- Goes between a drone propeller and the heads of the two screws that hold it to its hub, and protects the propeller's soft composite from them.
- Datum: rotor axis, at the propeller's top face.
- Propeller: round boss, 19 mm across and 3 mm thick, with two 3.1 mm screw holes.
- Hub pilot: 4 mm pin on the axis, standing 1 mm above the propeller.
- Screws: M3, 6 mm either side of the axis, heads 5.7 mm across.
- Loads: 66 N of thrust upward and 1.5 N m of torque, at up to 7,300 rpm. It must not upset the balance.
- Rain and salt air.
- Yearly need: 480.

Two bare screw heads would press on only 2 x 18 = 36 mm² of composite. A disc as wide as the propeller's boss, 19 mm, spreads the same clamping over up to 250 mm², seven times as much.

It is 1 mm thick, so the hub's pilot ends level with its top face and still centres it. The middle hole is 4.2 mm, an easy fit on the pilot, and the screw holes are 3.4 mm. All three lie symmetrically about the axis, so the disc's shape adds no imbalance. Its play on the pilot lets the 2 g disc sit about 0.1 mm off the axis; that is 0.2 g mm, no more than about 1 mg at the tip of the 18.5-inch propeller, and does not matter.

Stainless 304 withstands rain without a coating that the screw heads would scrape off. Salt air, though, stains it and can pit it where brine stays under the heads, so the disc should be cut from 316 sheet instead, also 1 mm thick. The shape is a flat outline with three holes, which a laser cuts from sheet in one pass; blackening is only for looks.

CAD program (build123d, mm):

```python
"""Propeller plate."""

from build123d import *

CLEAR = {2: 2.4, 2.2: 2.6, 2.5: 2.9, 2.9: 3.4, 3: 3.4, 4: 4.5}


def pair(x, y=0):
    return [(x, y), (-x, y)]


PROP_PILOT = 4
PROP_SCREWS = pair(6)
PROP_HUB_D = 19
PROP_PLATE_T = 1


def holes(points, d):
    with Locations(*points):
        Circle(d / 2, mode=Mode.SUBTRACT)


with BuildPart() as part:
    with BuildSketch():
        Circle(PROP_HUB_D / 2)
        holes([(0, 0)], PROP_PILOT + 0.2)
        holes(PROP_SCREWS, CLEAR[3])
    extrude(amount=PROP_PLATE_T)

result = part.part
```
